We need the side plates that join three members at the front end of a lift arm; each arm has one on either side. 480 a year.

Take the front hinge axis as zero, x forward, z up.
- Hinge boss: 38 mm across and 69.85 mm long, centred on the arm.
- Arm: tube 50.8 mm wide and 63.5 mm high, centred on z = 0, ending at x = -22.
- Brace: square 50.8 mm tube. It rises forward at 42° and meets the arm's underside with its centre at (-137, -32).

All are steel and welded. The hinge takes up to 8.5 kN along the arm and 0.7 kN down, shared by the two plates.

Room: the hinge's fork is 76 mm wide inside. A cross beam's corner sweeps below the hinge on a 65 mm radius, from 35° to 94° below forward horizontal. Wet cement, outdoors.

The plate lies flat on the sides of arm and brace, so I laser-cut it from 3.42 mm S355 with no bends. Two of them make the arm 57.6 mm wide, well inside the fork, and leave 6 mm of boss at each side for a fillet weld.

Round the boss hole, 38.2 mm, the plate has a 28 mm radius. Its share of the load, 4.25 kN, over two 8.9 mm ligaments gives 70 MPa even before the welded boss helps.

From there it runs back along the arm to about x = -170. Its top edge stays below the arm's top, which leaves a ledge for weld. Below, it spans the open corner between arm and brace, so that the brace's thrust reaches the hinge directly. The front edge slopes back from the hinge, because the beam's corner swings under the arm when the head is raised; about 10 mm remains. All corners are rounded.

The model, in CadQuery:

```python
"""Front cheek."""

import math
import cadquery as cq

GA10 = 3.42
BOSS_D = 38
CHEEK_T = GA10


def lobed(plane, *corners):
    """A wire drawn anticlockwise round corners (x, y) and circles (x, y, radius), with tangents between them."""
    rings = [(c[0], c[1], c[2] if len(c) > 2 else 0) for c in corners]
    turns = [
        math.atan2(q[1] - p[1], q[0] - p[0]) - math.acos((p[2] - q[2]) / math.hypot(q[0] - p[0], q[1] - p[1]))
        for p, q in zip(rings, rings[1:] + rings[:1])
    ]

    def on(ring, turn):
        x, y, r = ring
        return (x + r * math.cos(turn), y + r * math.sin(turn))

    outline = cq.Workplane(plane).moveTo(*on(rings[0], turns[-1]))
    for k, ring in enumerate(rings):
        if ring[2]:
            sweep = (turns[k] - turns[k - 1]) % math.tau
            outline = outline.threePointArc(on(ring, turns[k - 1] + sweep / 2), on(ring, turns[k]))
        outline = outline.lineTo(*on(rings[(k + 1) % len(rings)], turns[k]))
    return outline.close()


def make_front_cheek():
    return (
        lobed("XZ", (0, 0, 28), (-160, 14, 10), (-185, -62, 10), (-125, -115, 10), (-72, -115, 10))
        .moveTo(0, 0)
        .circle(BOSS_D / 2 + 0.1)
        .extrude(CHEEK_T / 2, both=True)
    )


result = make_front_cheek()
```
